Job: clamp the outer ring of a robot's forearm bearing in its housing and hold the shaft seal in front of it.

Measured from the housing's front face, inward negative:
- Housing bore 130.08 mm, front collar 152 across, twelve M4 threads 10 deep on a 141 circle. An O-ring of 2 mm cord lies in the bore at −16.
- The bearing's outer ring, 116 to 130 across, has its front at −21 and rests on a shoulder behind. The inner ring, 104 across, turns.
- Seal 100 × 120 × 12, running on a 100 mm hub.
- The hub's flange, 142 across, turns at +10.

The forearm bends the bearing with 600 N m in service and at most 1970 N m, once, in a crash. The outside gets coolant and paint spray, IP65. 200 a year.

The clamping must land on the bearing and not on the housing. So the spigot reaches 21 mm in to the ring, and the rim stops 0.3 mm short of the collar when they touch; the screws close on the ring.

In a crash the worst of twelve M4 takes 4 × 1970 / (12 × 0.141) = 4.7 kN, within the 8.5 kN proof load of class 12.9. Aluminium 6061-T6 is enough, turned from bar and painted.

The spigot is 129.92 mm outside, a sliding fit that also closes the O-ring, and 118 inside, which clears the turning ring by 7 mm. The seal presses into a 120 mm seat, 13 deep, against a lip of 112. Screw heads are sunk 4 mm, so the front stays flat at +8 and the hub's flange passes with 2 mm of air.

The model, in FreeCAD:

```python
"""Bearing cap."""

import math
import FreeCAD as App
import Part
from FreeCAD import Vector

WIDE_FIT = 0.08
NIP = 0.3  # left open behind a ring that screws draw against a bearing, so that they squeeze the bearing
CLEAR = {3: 3.4, 4: 4.5, 5: 5.5, 6: 6.6, 8: 9, 10: 11, 12: 13.5}


def steps(start, *lengths):
    """Corners from `start` upward; each length is (diameter, end)."""
    corners = []
    for d, end in lengths:
        corners += [(d, start), (d, end)]
        start = end
    return corners


def ring(at, pcd, count):
    """Spots on a pitch circle; they straddle the plane's x."""
    turns = [math.radians(180 / count + 360 * k / count) for k in range(count)]
    return [at + Vector(pcd / 2 * math.cos(t), pcd / 2 * math.sin(t), 0) for t in turns]


J4_BEARING = (90, 130, 16)
J4_SEAL = (100, 120, 12)
NOSE_END = -195
COLLAR = 152
COLLAR_PCD = 141
BEARING_CAP_THICK = 8
COLLAR_X = NOSE_END + BEARING_CAP_THICK
J4_BEARING_X = -150
J4_SEAL_X = -182
CAP_BACK, CAP_SEAL = COLLAR_X - J4_BEARING_X + J4_BEARING[2], COLLAR_X - J4_SEAL_X
OUTSIDE = steps(CAP_BACK, (J4_BEARING[1] - WIDE_FIT, NIP), (COLLAR, BEARING_CAP_THICK))
INSIDE = steps(CAP_BACK, (J4_BEARING[1] - 12, CAP_SEAL - 3), (J4_SEAL[1] - 8, CAP_SEAL), (J4_SEAL[1], BEARING_CAP_THICK))
BEARING_CAP_HOLES = ring(Vector(0, 0, BEARING_CAP_THICK), COLLAR_PCD, 12)


def spun(profile):
    """The profile of corners in the XZ plane, revolved about z."""
    face = Part.Face(Part.makePolygon(profile + profile[:1]))
    return face.revolve(Vector(0, 0, 0), Vector(0, 0, 1), 360)


def half_section(outside, inside, lead):
    """The corners round a turned piece, with every square outer corner chamfered."""
    corners, section = [Vector(d / 2, 0, z) for d, z in outside + inside[::-1]], []
    for before, at, after in zip(corners[-1:] + corners, corners, corners[1:] + corners[:1]):
        back, on = (before - at).normalize(), (after - at).normalize()
        section += [at + back * lead, at + on * lead] if back.cross(on).y > 0.999 else [at]
    return section


def drill(body, spots, d, depth, sink):
    """Holes down from the spots; sink is the diameter and depth of a counterbore."""
    down = Vector(0, 0, -1)
    tools = []
    for spot in spots:
        tools.append(Part.makeCylinder(d / 2, depth, spot, down))
        tools.append(Part.makeCylinder(sink[0] / 2, sink[1], spot, down))
    return body.cut(tools)


cap = spun(half_section(OUTSIDE, INSIDE, 0.8))
cap = drill(cap, BEARING_CAP_HOLES, CLEAR[4], 10, sink=(7.5, 4))

result = cap.removeSplitter()
Part.show(result)
```
